Along the outside of each conveyor lane on a robot runs a housing, and this part is its upper face and the lane's visible guide. Take x from the lane's middle, y outward from the guide face, and depth from the top. The housing's wall below follows a line from y 30 at x ±525 to y 80 at x ±340, with 14.5 mm rounds. A steel rail stands behind the guide face at y 2 and takes the 630 N of a skewed box; roller tops are at a depth of 39.6 mm. Three sensors look through at x 0 and ±272, 15 mm down. An emergency stop button needs a 22.3 mm hole at x 322, y 47, under a 56 mm collar. Boxes slide along it, often wet. The robots need 240 a year.

Top and guide are one sheet, so boxes meet a smooth bend and no seam. I use 1.52 mm DC01: laser-cut to the wall's outline, with the guide lip bent down along the inner edge, then welded to the wall and powder coated together with it.

The lip is 32 mm deep and ends 7.6 mm above the rollers, where it cannot rub on them and still meets a box low down. It need not be stiff. Its back is at y 1.5, half a millimetre from the steel rail, so a pushing box closes that gap and the rail takes the 630 N.

Three slots of 28 × 11 mm in the lip let the sensors see out, with some height to spare for the housing's setting. The stop button's hole is where the top has its full width of 80 mm, so the 56 mm collar lies flat on the sheet.

CAD program (CadQuery, mm):

```python
"""Housing top. Its upper face is at z 0; y counts from the robot's middle, so the guide face is at y 420. DECK_TOP, LIP_Z and SENSOR_Z are heights over the floor."""

import cadquery as cq

T15 = 1.52
PANEL_HOLE = 22.3  # IEC 60947-5-1 panel cut-out
DECK_X = 525
DECK_Y = 500
DECK_TOP = 625
CREASE_X, TIP_Y, LANE_Y, LIP_Z, HOUSING_R = 340, 450, 420, 593, 13
DECK_STOP = (322, 467)
SENSOR_X = (-272, 0, 272)
SENSOR_Z = 610
WINDOW = (28, 11)


def both_ways(half):
    """A half outline and its mirror image about x = 0."""
    return [*half, *[(-x, y) for x, y in half[::-1]]]


WALL_END = LANE_Y + 2 * T15  # the housing wall stops short of the lip's bend
HOUSING_LINE = both_ways([(DECK_X, WALL_END), (DECK_X, TIP_Y), (CREASE_X, DECK_Y)])

top = (
    cq.Workplane("XY")
    .polyline(HOUSING_LINE)
    .close()
    .extrude(-T15)
    .edges("|Z and (not <Y)")
    .fillet(HOUSING_R + T15)
)

lip = (
    cq.Workplane("YZ")
    .moveTo(WALL_END + 1, 0)
    .lineTo(WALL_END, 0)
    .tangentArcPoint((LANE_Y, -2 * T15), relative=False)
    .lineTo(LANE_Y, LIP_Z - DECK_TOP)
    .lineTo(LANE_Y + T15, LIP_Z - DECK_TOP)
    .lineTo(LANE_Y + T15, -2 * T15)
    .tangentArcPoint((WALL_END, -T15), relative=False)
    .lineTo(WALL_END + 1, -T15)
    .close()
    .extrude(DECK_X, both=True)
)

result = (
    top.union(lip)
    .copyWorkplane(cq.Workplane("XY"))
    .pushPoints([DECK_STOP])
    .hole(PANEL_HOLE)
    .copyWorkplane(cq.Workplane("XZ", origin=(0, LANE_Y, 0)))
    .pushPoints([(x, SENSOR_Z - DECK_TOP) for x in SENSOR_X])
    .slot2D(*WINDOW)
    .cutBlind(-T15)
)
```
